Under the turning hub of a robot arm, something has to hold the bearing's inner ring up against the hub's shoulder. That is this part; it turns with the arm.

Datum is the ring's lower face. The ring has a 60 mm bore, and from 65 mm outward the face belongs to the fixed outer ring. The hub fills the bore and ends 0.3 mm above the datum. It has a 26 mm hole on its axis, through which nine leads pass and twist as the arm turns.

Four M4 bolts come down through arm and hub on a 46 mm circle, and end 6 mm below the datum. There is no room for a spanner from below. The part sits in a fixed deck's hole, 71 mm across.

The arm tilts the joint with up to 17 N m, in changing directions. We need ten a year.

The bolts need threads that a spanner need not hold, and the joint is loaded to and fro. So the clamp itself is tapped, and it is metal: a disc turned from 6061-T6 bar, then drilled and tapped in a jig.

Its diameter is 64 mm. That covers 2 mm of the inner ring all round, stays off the outer ring, and leaves 3.5 mm to the deck. As the hub ends 0.3 mm higher, the flat upper face bears on the ring alone and the bolts really clamp it.

The disc is 6 mm thick, so the bolts use its whole depth and do not stick out. Tilting adds about 2 x 17000 / (4 x 23) = 370 N to a bolt, a modest load for 6 mm of M4 thread in aluminium.

The bore is 26 mm, flush with the hub's. Its lower edge has a 0.6 mm chamfer, since the leads rub there.

The model, in CadQuery:

```python
"""Hub clamp. Holds the bearing's inner ring against the hub's shoulder, and takes the hub bolts' threads.
z points up along the hub's axis; the datum, the ring's lower face, lies at z = 56"""

import cadquery as cq

M4 = 4
LEAD_IN = 0.6
BASE_T = 5
PILLAR = 45
DECK_Z = BASE_T + PILLAR
DECK_T = 6
HUB_SHOULDER = 64
HUB_BORE = 26
HUB_CIRCLE = 23
HUB_SCREWS = 4

clamp = (
    cq.Workplane("XY", origin=(0, 0, DECK_Z))
    .circle(HUB_SHOULDER / 2)
    .circle(HUB_BORE / 2)
    .extrude(DECK_T)
    .faces("<Z")
    .edges(cq.selectors.RadiusNthSelector(0))
    .chamfer(LEAD_IN)
    .faces(">Z")
    .workplane(origin=(0, 0, 0))
    .polarArray(HUB_CIRCLE, 45, 360, HUB_SCREWS)
    .hole(M4)
)

result = clamp
```
